- Main member of a robot's upper arm, between the shoulder and elbow joints; wires run inside.
- A flange closes each end. Each has a plug 76.9 mm in diameter and 30 mm long that enters the tube; the shoulders behind the plugs stand 264 mm apart.
- Datum: the shoulder-side end. M3 screws pass radially into the plugs 19 mm from each end, at 140° and 320° at the datum end and at 40° and 220° at the other.
- Screw heads round each end leave a free circle of 91 mm.
- A plastic collar covers each end and is held by the M3 screws. It must slide along the painted tube to uncover the screw heads; its bore is 85.6 mm at the narrowest.
- Bending: 112 N·m steady, 204 N·m peak from the drive, and up to 365 N·m for a moment when the brake drops in and its clutch slips. Under the steady load the ends may tilt against each other by 0.5 mrad.
- Visible, indoors, splashed water. 3,000 a year.

Tilt decides the section, so the tube should be as wide as the screw heads and collars allow. At 85 mm outside it leaves 3 mm all round to the screw heads, and 0.3 mm to the collars for paint and play.

With a 5 mm wall in 6061-T6, I is 1.01 million mm⁴. The tilt is 112,000 × 264 / (70,000 × 1.01 million) = 0.42 mrad, inside the limit.

Drawn stock tube needs only sawing to 264 mm, facing, boring and drilling. It may measure 85.2 mm outside at most, which with 0.1 mm of paint all round makes 85.4 mm and still passes the collars; extruded tube may come 0.6 mm over size and jam in them. Each end is bored to 77 mm, 30.5 mm deep, so the plug has room for adhesive and the flange's shoulder meets the tube's end first. The 4 mm of wall left there sees at most 365,000 / 19,700 = 19 MPa, when the brake's clutch slips, and about three times that at the edges of the screw holes.

Four 3.4 mm holes clear the M3 screws. The outside is painted.

The part in build123d (millimetres):

```python
"""Upper arm tube."""

import math
from build123d import *

SHOULDER_OFFSET = 140.5
UPPER_ARM = 408
LEAD_IN = 0.4
SLANT = 15  # of each barrel's rear rim
CLEARANCE = {2: 2.4, 2.5: 2.9, 3: 3.4, 4: 4.5}
RING_WALL = 1  # sliding ring
PRELOAD_RING = 2
NUT_RELIEF = 1.2
ROTOR_FLOAT = 0.3  # until its wave washer lies flat
BOARD = 1.6
READER = (5, 5, 1)
READ_GAP = 1
SUPPORT_BAR = 3
TIE_HEAD = 4


class Joint:
    """A module's own frame: the origin where barrel and branch cross, z toward the cap, x along the branch."""

    def __init__(j):
        j.plate_z = j.branch - j.offset  # back of the keyhole plate
        j.front_z = j.plate_z + j.gap
        j.face_z = j.plate_z - j.plate
        j.face_x = j.branch - j.plate
        j.face = Location(Plane((j.face_x, 0, 0), (0, 0, 1), (1, 0, 0)))
        j.ring_d = j.gear_d + 2 * RING_WALL
        j.spline_z = j.face_z + j.flange
        j.seat_z = j.spline_z + j.gear_length
        j.race_z = j.spline_z + j.spline_width + 1
        j.cam_z = j.spline_z + j.cam_recess
        j.bearing_z = j.seat_z + j.seal_width + 2
        j.magnet_z = j.bearing_z + j.bearing_width + 3
        j.stack_z = j.magnet_z + 2
        j.hub_z = j.stack_z + j.stack + j.hub_start
        j.nut_z = j.hub_z + j.hub_land
        j.clutch_spring_z = j.nut_z + j.nut
        j.clutch_bore = j.hub_d + 1
        j.nut_length = j.nut + j.clutch_spring / 2
        j.preload_z = j.clutch_spring_z + j.clutch_spring
        j.relief_z = j.preload_z - 0.2 - NUT_RELIEF
        j.toothed_z = j.preload_z + PRELOAD_RING
        j.clutch_z = j.toothed_z + j.brake_ring
        j.rear_z = j.clutch_z + j.hub_flange + 1
        j.rear_bearing_z = j.rear_z + 0.5
        j.washer_z = j.rear_bearing_z + j.bearing_width
        j.washer_height = j.washer + ROTOR_FLOAT
        j.deck_z = j.rear_z + j.rear
        j.board_z = j.deck_z + j.spacer
        j.parts_z = j.board_z + BOARD
        j.motor_ring_z = j.board_z - READER[2] - READ_GAP
        j.output_ring_z = j.parts_z + READER[2] + READ_GAP
        j.tube_z = (j.face_z + 1, j.output_ring_z + j.encoder_height + 0.4)
        j.tube_bearing_z = j.motor_ring_z - j.tube_bearing_width
        j.outlet = Rot(0, 0, j.outlet_turn)  # the wires leave the cable tube along this frame's -x
        j.bar_x = j.tie_x - TIE_HEAD / 2 - SUPPORT_BAR / 2
        j.legs = [(j.bar_x, side * j.leg_y) for side in (1, -1)]
        j.post_z = j.deck_z + j.post
        j.cap_seat_z = j.post_z + j.screw - 0.5
        j.lead_z = j.stack_z + j.stack + j.winding / 2
        j.rib_angles = [(k + 0.5) * 360 / j.gear_screws for k in range(j.gear_screws)]

    def rim_plane(j, above=0.0):
        return Plane(Pos(0, 0, j.rim + above / math.cos(math.radians(SLANT))) * Rot(0, -SLANT, 0))


class LargeJoint(Joint):
    size, offset = "Large", SHOULDER_OFFSET
    rated, peak, speed = 87, 204, 223
    barrel, nose, branch_d, branch, gap, rim, blend = 118, 116, 115, 70, 4, 44, 6
    sweep = ((-62, 2), (-40, 7), (-15, 22), (10, 29), (35, 20), (62, -3))  # the styling step: x, height above the front
    nose_bead = ((0, 4), (0.5, 4.8), (0.5, 5.4), (0, 6.2))  # the fine bead inside it: rise, height above the front
    cap_top, cap_d, cap_edge, bead, bead_d = 81, 113, 7, 6.5, 121
    post_circle, post_angles = 96, (45, 135, 225, 315)
    # coupling
    plate_d, plate, flange, bolt_circle, screw, bolt_length, keyhole, twist, lock_screw, lock_length = 109, 6, 11.5, 98, 4, 14, 8.6, 9, 3, 8
    ring_bore = 109.4  # at the sliding ring's rear end, where it is gated and its wall is thickest
    # casting
    bore, partition, sleeve, rib, face_rib, face_rings, window = 111, 6, 4, 7, 3, (19, 22, 40, 43), 16
    # gear unit, size 25
    gear_d, gear_length, gear_circle, gear_screws, gear_screw_length, race_d, brim = 110, 34, 102, 12, 30, 92, 3.3
    spline_d, spline_width, spline_circle, spline_screws, spline_screw_length, pitch_d = 85, 10, 77, 16, 25, 63.5
    cam_bore, cam_recess, cam_hub, clip_groove, clip, key, key_length = 22, 4, 13, 21, 1.2, 3, 10
    brim_bore, brim_o_ring, spline_o_ring, cord = 88, 91, 66, 1.5
    # rotor, bearings 6805 and seals
    journal, bearing_d, bearing_width, inner_ring_d, washer = 25, 37, 7, 28.8, 0.5
    washer_free, preload = 2.1, 220  # N; 180 with the narrowest bearings, and the wave generator pushes back with 165 at peak torque
    shaft_end, shaft_tail, shaft_bore, seal_d, nose_seal_d, seal_width = 20, 24, 16, 32, 26, 4
    # motor 85 x 23
    stator_d, stack, winding, stator_bore, magnet_bore, stator_rim, lead = 85, 23, 5.5, 63, 51, 2.2, 2.4
    # brake
    hub_d, hub_start, hub_land, hub_flats, hub_flange, nut_thread, nut, nut_hole = 33, 0.7, 1.5, 31, 2.3, 32, 3.5, 3
    brake_d, brake_ring, tooth_d, tooth_root, tooth_tip = 50, 1.5, 68, 14, 3
    # The clutch is run in on the bench, and its nut set so that it slips at 2.7 N m, 270 at the joint: 430 N on two oiled faces at radius 21 and friction 0.15.
    # At friction 0.1 that is 183, and 173 after 0.1 of wear: 1.5 times the 115 that the level arm asks with its load 100 past the flange.
    # At friction 0.2 it is 365, under the 369 that the gear bears for a moment.
    clutch_strip, clutch_spring, clutch_free, clutch_force = 0.7, 2, 3.8, 430  # a wave spring of 235 N/mm, at 1210 MPa
    solenoid_d, solenoid_height, solenoid_thread, solenoid_r, pin, pin_length, stroke = 16, 18, 10, 31.5, 5, 19.8, 2.5
    # rear plate and posts
    rear_d, rear, rear_circle, rear_angles, rear_screw_length = 106, 6.5, 98, (75, 165, 255, 345), 14
    post, spacer, spacer_screw, spacer_circle, spacer_angles = 40, 20, 3, 90, (25, 145, 200, 295)
    # cable tube and encoders
    tube_d, tube_wall, tube_seat, disc_d, disc, disc_circle, disc_screw, disc_screw_length = 15, 1.5, 14, 41, 3, 34, 2.5, 8
    tube_bearing_d, tube_bearing_width, tube_ring_d = 21, 4, 16.9  # 6702
    encoder_d, encoder_height, motor_ring, reader_r = 34, 6, 9.5, 14.5
    # board, terminals and wires
    board_d, notch, notch_r, power_wire, power_lane, bus_lane, lead_lane = 103, 17, 45, 2.8, 49.5, 51.5, 48.5
    terminal, terminal_pitch, terminal_entry, window_terminal_r, tube_terminal_r = (16, 19, 21.5), 9.52, 5, 40, 34
    window_bus, tube_bus, fused_outlet = (38, -15), (-28, -15), (-34, 15)
    outlet_turn, tie_x, leg_y, support_z, support_screw_length = 0, -11.2, 15.5, 70.5, 25
    motor_plug, motor_pitch, motor_plug_r = (7, 15, 18), 5, 19


LARGE = LargeJoint()
UPPER_D = 85
UPPER_WALL = 5
COLLAR_SCREW, COLLAR_SCREW_Z, COLLAR_SCREW_ANGLE = 3, 27, 140
UPPER_FLANGE = 8
UPPER_PLUG_D = 77
UPPER_PLUG = 30
UPPER_LENGTH = UPPER_ARM - 2 * (LARGE.face_x + UPPER_FLANGE)


def spaced(count, start=0):
    return [start + 360 * k / count for k in range(count)]


def radial(radius, z, angle=0):
    """A place on a round wall, looking outward."""
    return Rot(0, 0, angle) * Pos(radius, 0, z) * Rot(0, 90, 0)


def half_section(*corners):
    """The sketch of a round piece from corners (diameter, z), (diameter, z, chamfer) or (diameter, z, "R", radius)."""
    with BuildSketch(Plane.XZ) as outline:
        with BuildLine():
            Polyline(*[(d / 2, z) for d, z, *_ in corners], close=True)
        make_face()
        for d, z, *edge in corners:
            if edge:
                corner = outline.vertices().sort_by_distance((d / 2, z, 0))[0]
                fillet(corner, edge[1]) if edge[0] == "R" else chamfer(corner, edge[0])
    return outline.sketch


HANGING = (Align.CENTER, Align.CENTER, Align.MAX)


def drilled(d, depth):
    Cylinder(d / 2, depth, align=HANGING, mode=Mode.SUBTRACT)


COLLAR_SCREW_ANGLES = spaced(2, COLLAR_SCREW_ANGLE)


def tube_section(outside, wall, length, seat, depth):
    """A tube with a bored seat in each end."""
    bore, far = outside - 2 * wall, length - depth
    return half_section((seat, 0, LEAD_IN), (outside, 0), (outside, length), (seat, length, LEAD_IN), (seat, far), (bore, far), (bore, depth), (seat, depth))


UPPER_TUBE = (UPPER_D, UPPER_WALL, UPPER_LENGTH, UPPER_PLUG_D, UPPER_PLUG + 0.5)
UPPER_HOLES = [radial(UPPER_D / 2, z, side * angle) for side, z in ((1, COLLAR_SCREW_Z - UPPER_FLANGE), (-1, UPPER_LENGTH - COLLAR_SCREW_Z + UPPER_FLANGE))
               for angle in COLLAR_SCREW_ANGLES]

with BuildPart() as tube:
    revolve(tube_section(*UPPER_TUBE), Axis.Z)
    with Locations(*UPPER_HOLES):
        drilled(CLEARANCE[COLLAR_SCREW], UPPER_WALL)

result = tube.part
```
